This piece closes the encoder end of an 86 mm square stepper motor and carries its rear bearing; 50,000 are needed a year. Measured from the stator joint (z = 0, y up), it meets the stator's 51.2 mm bore and four M4 screws, 6.5 deep, at (-24, 38) and its quarter turns; a winding board 76 across with a 55 mm hole, to z = 13; a 35 x 11 bearing from z = 2.5, loaded 78 N across and up to 144 N rearwards; a 10 mm shaft; and a cover at z = 17 with an 80 mm bore and M3 screws in line with the M4. An encoder board sits at z = 21.5 on M3 screws at (±15.6, 15.6) and 2.5 mm dowels at (±19, 5.5), and a hood at y = 42.5 on M2.5 screws at x = ±14, z = 7, over a 21.6 x 6.8 x 1.5 lead plate and four soldered power cores.

So many faces on one piece suit a die-casting in A380, machined only where something locates or screws in. The 51.17 mm spigot and the bearing pocket are turned in one clamping, so the pocket sits at most 0.015 mm off the stator's bore. The pocket's floor at 13.5 mm takes the 144 N; 5 mm of metal stand behind it, with a 12 mm hole for the shaft.

The M4 and M3 screws lie in line, so they share four bores: 8 mm of M4 thread from the front and 6 mm of M3 from the rear, within 17 mm. A 79.94 mm register centres the cover. Four posts rise to 21.5 mm for the encoder board, two tapped and two reamed.

The power cores are already soldered to the winding, so their notch, 17 mm wide, is open at the joint and the cores slide in. Ledges 1.5 mm deep beside it hold the lead plate flush with the hood's seat. The hollow has 3° of draft to leave the die.

CAD program (CadQuery, mm):

```python
"""Rear bell."""

import math
import cadquery as cq

FRAME = 86
HALF = FRAME / 2
RIDGE, RIDGE_R, GUTTER_R = 28.5, 3.5, 6
BELL_L = 17
EDGE_R = 0.8
TIE_AT = (24, 38)
TIE_D = 4
COVER_SCREW_D = 3
HOOD_SEAT = HALF - 0.5
STOCK, DRAFT_OUT, DRAFT_IN, LEAD_IN, FIT = 0.5, 0.6, 3, 0.4, 0.03
ROOM, ROOM_R, FLOOR_R, INSIDE_WALL = 39.3, 3, 1.5, 38
REAR_DEPTH = 15
SPIGOT_H, SPIGOT_BORE = 1.5, 47.2
BOSS_D, GROOVE_DEPTH, RIB_W = 40, 13.5, 3
RELIEF_D, RELIEF_DEPTH = 27, 0.5
REAR_HOLE = 12
REGISTER_D = 80
REGISTER_H = 1.5
LOBE_CORE_D, LOBE_CORE_DEPTH = 5, 13
POWER_NOTCH_W = 17
LEDGE_W, LEDGE_L, LEDGE_DEPTH, LEDGE_R = 22, 7, 1.5, 2.5
POST_R, POST_D, POST_TOP = 22, 7, 21.5
TIE_THREAD, COVER_THREAD, POST_THREAD = 8, 6, 5.5
TIE_DRILLED, POST_DRILLED = 9.5, 6.5
DOWEL_AT = (19, 5.5)
DOWEL_SEAT, DOWEL_REAMED, DOWEL_PILOT, DOWEL_DRILLED = 2.48, 4.6, 2.3, 5.6
PITCH = {2.5: 0.45, 3: 0.5, 4: 0.7}
POLES = 8
POLE_ANGLE = 360 / POLES
ROTOR_D, AIR_GAP = 51, 0.1
BORE = ROTOR_D + 2 * AIR_GAP
BEARING_D = 35
BEARING_W = 11
BEARING_IN = 2.5
REAR_FLOOR = BEARING_IN + BEARING_W
PCB_SCREW_D = 3
HOOD_SCREWS = [(x, y) for x in (-7, -23.5) for y in (-14, 14)]
HOOD_SCREW_D = 2.5


def tan(angle):
    return math.tan(math.radians(angle))


def turned(point, angle):
    c, s = math.cos(math.radians(angle)), math.sin(math.radians(angle))
    return point[0] * c - point[1] * s, point[0] * s + point[1] * c


def tie_places(hand=1):
    """Four ridges in a pinwheel: hand -1 gives those that take the M4 and M3 screws, hand 1 the four free ones, which are cored."""
    return [turned((hand * TIE_AT[0], TIE_AT[1]), 90 * k) for k in range(4)]


POSTS = [turned((POST_R, 0), angle) for angle in (45, 135)]
DOWELS = [(side * DOWEL_AT[0], DOWEL_AT[1]) for side in (-1, 1)]


def body_outline():
    """The square with a gutter at each corner."""
    corner = [(HALF, RIDGE), (RIDGE, RIDGE), (RIDGE, HALF)]
    points = [turned(point, 90 * k) for k in range(4) for point in corner]
    inner = RIDGE + 1
    return (
        cq.Sketch()
        .polygon(points + points[:1])
        .vertices(">X or <X or >Y or <Y")
        .fillet(RIDGE_R)
        .reset()
        .vertices(cq.selectors.BoxSelector((-inner, -inner, -1), (inner, inner, 1)))
        .fillet(GUTTER_R)
        .reset()
    )


def octagon(apothem, radius):
    points = [turned((apothem, apothem * tan(POLE_ANGLE / 2)), k * POLE_ANGLE) for k in range(POLES)]
    return cq.Sketch().polygon(points + points[:1]).vertices().fillet(radius).reset()


def lathe(points):
    """A half section (radius, z), revolved about Z."""
    return cq.Workplane("XZ").polyline(points).close().revolve(360, (0, 0, 0), (0, 1, 0))


def drill(places, d, z, depth):
    """Round tools at the places, from height z up (or down) by depth."""
    return cq.Workplane("XY", origin=(0, 0, z)).pushPoints(places).circle(d / 2).extrude(depth)


def core_pin(d, depth):
    """A tapered pin of the die, standing on the raw joint face."""
    height = depth + STOCK
    pin = cq.Solid.makeCone(d / 2, d / 2 - height * tan(DRAFT_IN), height, cq.Vector(0, 0, -STOCK))
    return cq.Workplane(obj=pin).edges(">Z").fillet(EDGE_R).val()


def room(depth):
    """The drafted octagonal hollow of a casting, round its hub."""
    hub_r = BORE / 2 + STOCK
    hub = cq.Solid.makeCone(hub_r, hub_r + BELL_L * tan(DRAFT_IN), BELL_L, cq.Vector(0, 0, -SPIGOT_H))
    return (
        cq.Workplane("XY", origin=(0, 0, -STOCK))
        .placeSketch(octagon(ROOM, ROOM_R))
        .extrude(depth + STOCK, taper=DRAFT_IN)
        .cut(cq.Workplane(obj=hub))
        .faces(">Z")
        .edges()
        .fillet(FLOOR_R)
    )


def hub_cores(floor, hole, face):
    """What the die leaves out of a bell's hub: the raw bearing pocket, the shaft hole, and a groove between four ribs."""
    slope = tan(DRAFT_IN)
    pocket = BEARING_D / 2 - STOCK / 2
    groove = lathe([
        (BOSS_D / 2 - (BEARING_IN + SPIGOT_H) * slope, -SPIGOT_H),
        (SPIGOT_BORE / 2, -SPIGOT_H),
        (SPIGOT_BORE / 2 - (GROOVE_DEPTH + SPIGOT_H) * slope, GROOVE_DEPTH),
        (BOSS_D / 2 + (GROOVE_DEPTH - BEARING_IN) * slope, GROOVE_DEPTH),
    ])
    low, high = BEARING_IN + STOCK, BEARING_IN + STOCK + BELL_L
    narrow, wide = RIB_W / 2, RIB_W / 2 + BELL_L * slope
    rib = (
        cq.Workplane("YZ")
        .polyline([(-narrow, low), (narrow, low), (wide, high), (-wide, high)])
        .close()
        .extrude(HALF, both=True)
    )
    for angle in (45, 135):
        groove = groove.cut(rib.rotate((0, 0, 0), (0, 0, 1), angle))
    # The edges of the four pockets between the ribs
    groove = groove.edges().filter(lambda e: e.Center().z > GROOVE_DEPTH / 2).fillet(EDGE_R)
    return groove.union(lathe([
        (0, -SPIGOT_H), (POST_R, -SPIGOT_H), (POST_R, BEARING_IN),
        (pocket, BEARING_IN), (pocket - (floor - STOCK - BEARING_IN) * slope, floor - STOCK),
        (RELIEF_D / 2 + STOCK / 2, floor - STOCK), (RELIEF_D / 2 - RELIEF_DEPTH / 2, floor + RELIEF_DEPTH),
        (hole / 2 + LEAD_IN, floor + RELIEF_DEPTH), (hole / 2, face), (0, face),
    ]))


def raw_spigot():
    """The ring that is turned to fit the stator's bore."""
    r = BORE / 2 + STOCK
    return lathe([(0, -SPIGOT_H), (r, -SPIGOT_H), (r + (SPIGOT_H - STOCK) * tan(DRAFT_IN), -STOCK), (0, -STOCK)])


def turn_bell(bell, floor):
    """What one clamping takes off a bell: joint face, spigot and bearing pocket 35 H7."""
    spigot, pocket = (BORE - FIT) / 2, BEARING_D / 2
    return bell.cut(lathe([
        (spigot, 0), (spigot, LEAD_IN - SPIGOT_H), (spigot - 2 * LEAD_IN, -SPIGOT_H - LEAD_IN),
        (FRAME, -SPIGOT_H - LEAD_IN), (FRAME, 0),
    ])).cut(lathe([
        (0, BEARING_IN - LEAD_IN), (pocket + 2 * LEAD_IN, BEARING_IN - LEAD_IN), (pocket, BEARING_IN + LEAD_IN),
        (pocket, floor), (0, floor),
    ]))


def lead_notch(width, depth):
    """The way for a lead's cores through a casting's top wall, open toward the joint face."""
    low = -2 * STOCK
    top_half = width / 2 - (depth - low) * tan(DRAFT_IN)
    return (
        cq.Workplane("XZ", origin=(0, HALF + 1, 0))
        .polyline([(-width / 2, low), (width / 2, low), (top_half, depth), (-top_half, depth)])
        .close()
        .extrude(HALF + 1 - INSIDE_WALL + FLOOR_R)
        .edges("|Y")
        .edges(">Z")
        .fillet(1)
    )


def rear_casting():
    face, top = BELL_L + STOCK, BELL_L + REGISTER_H
    register = cq.Solid.makeCone(
        REGISTER_D / 2 + 1.5 * STOCK, REGISTER_D / 2 + STOCK, top - face, cq.Vector(0, 0, face)
    )
    post = cq.Solid.makeCone(POST_D / 2, POST_D / 2 - STOCK, POST_TOP + STOCK - top)
    posts = (
        cq.Workplane("XY", origin=(0, 0, top))
        .pushPoints(POSTS + DOWELS)
        .eachpoint(lambda loc: post.moved(loc), True)
    )
    pin = core_pin(LOBE_CORE_D, LOBE_CORE_DEPTH)
    pins = cq.Workplane("XY").pushPoints(tie_places()).eachpoint(lambda loc: pin.moved(loc), True)
    return (
        cq.Workplane(cq.Plane((0, 0, face), (1, 0, 0), (0, 0, -1)))
        .placeSketch(body_outline())
        .extrude(face + STOCK, taper=DRAFT_OUT)
        .cut(room(REAR_DEPTH))
        .cut(lead_notch(POWER_NOTCH_W, REAR_DEPTH))
        .union(raw_spigot())
        .union(cq.Workplane(obj=register))
        .union(posts)
        .edges("%CIRCLE")
        .filter(lambda e: abs(e.Center().z - top) < 0.01 and abs(e.radius() - POST_D / 2) < 0.01)
        .fillet(EDGE_R)
        .cut(hub_cores(REAR_FLOOR, REAR_HOLE, top))
        .cut(pins)
    )


register, top = (REGISTER_D - 2 * FIT) / 2, BELL_L + REGISTER_H
bell = turn_bell(rear_casting(), REAR_FLOOR)
bell = bell.cut(lathe([
    (register - 2 * LEAD_IN, top + LEAD_IN), (register, top - LEAD_IN), (register, BELL_L), (FRAME, BELL_L),
    (FRAME, top + LEAD_IN),
]))
bell = bell.cut(cq.Workplane("XY", origin=(0, 0, POST_TOP)).rect(FRAME, FRAME).extrude(2 * STOCK))

# The hood's flat seat and its two tapped holes
bell = bell.cut(cq.Workplane("XY", origin=(0, HOOD_SEAT + 1, 0)).box(FRAME, 2, FRAME))
bell = bell.cut(
    cq.Workplane("XZ", origin=(0, HOOD_SEAT, 0))
    .pushPoints([(y, -x) for x, y in HOOD_SCREWS if -x < BELL_L])
    .circle(HOOD_SCREW_D / 2)
    .extrude(HOOD_SEAT - INSIDE_WALL)
)

# Ledges beside the power lead's notch, which carry the lead plate
bell = bell.cut(
    cq.Workplane("XZ", origin=(0, HOOD_SEAT, 0))
    .rect(LEDGE_W, 2 * LEDGE_L)
    .extrude(LEDGE_DEPTH)
    .edges("|Y")
    .fillet(LEDGE_R)
)

ties = tie_places(-1)
bell = (
    bell
    .cut(drill(ties, COVER_SCREW_D - PITCH[COVER_SCREW_D], 0, BELL_L))
    .cut(drill(ties, TIE_D - PITCH[TIE_D], 0, TIE_DRILLED))
    .cut(drill(ties, TIE_D, 0, TIE_THREAD))
    .cut(drill(ties, COVER_SCREW_D, BELL_L, -COVER_THREAD))
    .cut(drill(POSTS, PCB_SCREW_D - PITCH[PCB_SCREW_D], POST_TOP, -POST_DRILLED))
    .cut(drill(POSTS, PCB_SCREW_D, POST_TOP, -POST_THREAD))
    .cut(drill(DOWELS, DOWEL_PILOT, POST_TOP, -DOWEL_DRILLED))
    .cut(drill(DOWELS, DOWEL_SEAT, POST_TOP, -DOWEL_REAMED))
)

result = bell
```
